A robot's front bumper floats on fixed posts; this part carries its right end. Datum: the robot's axis, x left, y rearward, heights from the bumper lip's underside.

- Lip: steel ring, 6.35 mm thick, inner radius 239.7, ending at y = −98. Your part is joined to that inner edge.
- Posts: 10 mm round, at (−186, −110) and (−152, −157). Each leaves 7.76 mm of height, from −1.5 up, shared with a 1.5 mm glide washer; keep 1 mm of play.
- Motion: 10 mm rearward, 2.5 mm each way sideways. The bumper must centre itself at both ends, and a side push must also drive it back.
- Return spring, 15 mm outside: pushes forward at x = −152, y = −98, height 17.4.
- An M4 set screw along y, at x = −149, height 30.4, works the switch.
- A socket for an 8 mm nut must pass upward at (−153.5, −140).

Other parts start at height 40, at 25 ahead of y = −112, and at 6 behind y = −85. A knock can put 300 N through the spring's place. 100 a year.

Guide plate and spring abutment can be one piece of sheet: a flat plate with a tab folded up. I laser-cut it from 4.76 mm mild steel, which welds well to the lip. With the glide washer it leaves 1.5 mm of play on the posts, enough for some weld pull. The outer edge follows the 239.7 mm radius, so it fits the lip along its whole length.

The slots do the guiding. They are 15 mm wide, the post plus 2.5 mm each side, and end in 45° flanks. The post settles between two flanks at each end of the 10 mm stroke, and a side push slides along a flank and becomes travel.

The tab is 18 mm wide, with its rear face at y = −98 and an M4 thread for the set screw. The spring's place is 12.6 mm above the plate, so 300 N bends the tab with 3.8 N m: 56 MPa. A notch beside the tab frees the bend. A 13 mm hole passes the socket.

The model, in CadQuery:

```python
"""Right hanger. Heights here count from the floor; the lip's underside lies at 70.65."""

import math
import cadquery as cq

PLATE = 4.76
THICK = 6.35
FOOT_HOLE_X = 153.5
FOOT_STUD_Y = -140
LIP_Z = 77
LIP_END_Y = -98
BAND_R, BAND_FROM, BAND_TO = 244.5, 36.5, 65  # angles from the front
BUMPER_TRAVEL = 10
BUMPER_SWAY = 2.5
SLIDERS = [(186, -110), (152, -157)]
SLIDER_D = 10
HANGER_X, SOCKET_HOLE_D = 139.5, 13  # a socket reaches an 8 mm nut through the hanger
TAB_X, TAB_W, TAB_Y, TAB_TOP = 152, 18, -98, 107  # takes the spring and carries the set screw, here called the striker
STRIKER_X = 3
STRIKER_Z = 101
LIP_UNDER = LIP_Z - THICK
BAND_INNER_R = BAND_R - PLATE


def polar(r, angle):
    return r * math.cos(math.radians(angle)), r * math.sin(math.radians(angle))


def ahead(r, angle):
    """A point r from the centre, so many degrees from the front toward the left."""
    return polar(r, angle - 90)


def bumper_slot():
    """About its post at rest. Flanks of 45 degrees centre the bumper at both ends, and turn a push from the side into a stroke."""
    apex, side = SLIDER_D / 2 * math.sqrt(2), SLIDER_D / 2 + BUMPER_SWAY
    half = [(0, apex), (side, apex - side), (side, side - apex - BUMPER_TRAVEL)]
    return (
        cq.Workplane("XY", origin=(0, 0, LIP_UNDER))
        .polyline(half + [(-x, -y - BUMPER_TRAVEL) for x, y in half])
        .close()
        .extrude(PLATE)
        .edges("|Z and (<X or >X)")
        .fillet(2)
        .edges("|Z and (<Y or >Y)")
        .fillet(3)
    )


s = -1

first, last = (HANGER_X, -math.sqrt(BAND_INNER_R**2 - HANGER_X**2)), (math.sqrt(BAND_INNER_R**2 - LIP_END_Y**2), LIP_END_Y)
notch, root = TAB_X + TAB_W / 2 + PLATE, TAB_Y - 3 * PLATE
middle = ahead(BAND_INNER_R, (BAND_FROM + BAND_TO) / 2)

piece = (
    cq.Workplane("XY", origin=(0, 0, LIP_UNDER))
    .moveTo(s * first[0], first[1])
    .threePointArc((s * middle[0], middle[1]), (s * last[0], last[1]))
    .lineTo(s * notch, LIP_END_Y)
    .lineTo(s * notch, root)
    .lineTo(s * HANGER_X, root)
    .close()
    .extrude(PLATE)
)

for x, y in SLIDERS:
    piece = piece.cut(bumper_slot().translate((s * x, y, 0)))

socket_hole = (
    cq.Workplane("XY", origin=(s * FOOT_HOLE_X, FOOT_STUD_Y, LIP_UNDER))
    .circle(SOCKET_HOLE_D / 2)
    .extrude(PLATE)
)
piece = piece.cut(socket_hole)

tab = (
    cq.Workplane("YZ", origin=(s * TAB_X, 0, 0))
    .moveTo(root - 1, LIP_UNDER)
    .lineTo(TAB_Y - 2 * PLATE, LIP_UNDER)
    .tangentArcPoint((TAB_Y, LIP_UNDER + 2 * PLATE), relative=False)
    .lineTo(TAB_Y, TAB_TOP)
    .lineTo(TAB_Y - PLATE, TAB_TOP)
    .lineTo(TAB_Y - PLATE, LIP_UNDER + 2 * PLATE)
    .tangentArcPoint((TAB_Y - 2 * PLATE, LIP_UNDER + PLATE), relative=False)
    .lineTo(root - 1, LIP_UNDER + PLATE)
    .close()
    .extrude(TAB_W / 2, both=True)
)
piece = piece.union(tab)

striker_hole = (
    cq.Workplane("XZ", origin=(s * TAB_X + STRIKER_X, TAB_Y, STRIKER_Z))
    .circle(4 / 2)  # M4
    .extrude(PLATE)
)
result = piece.cut(striker_hole)
```
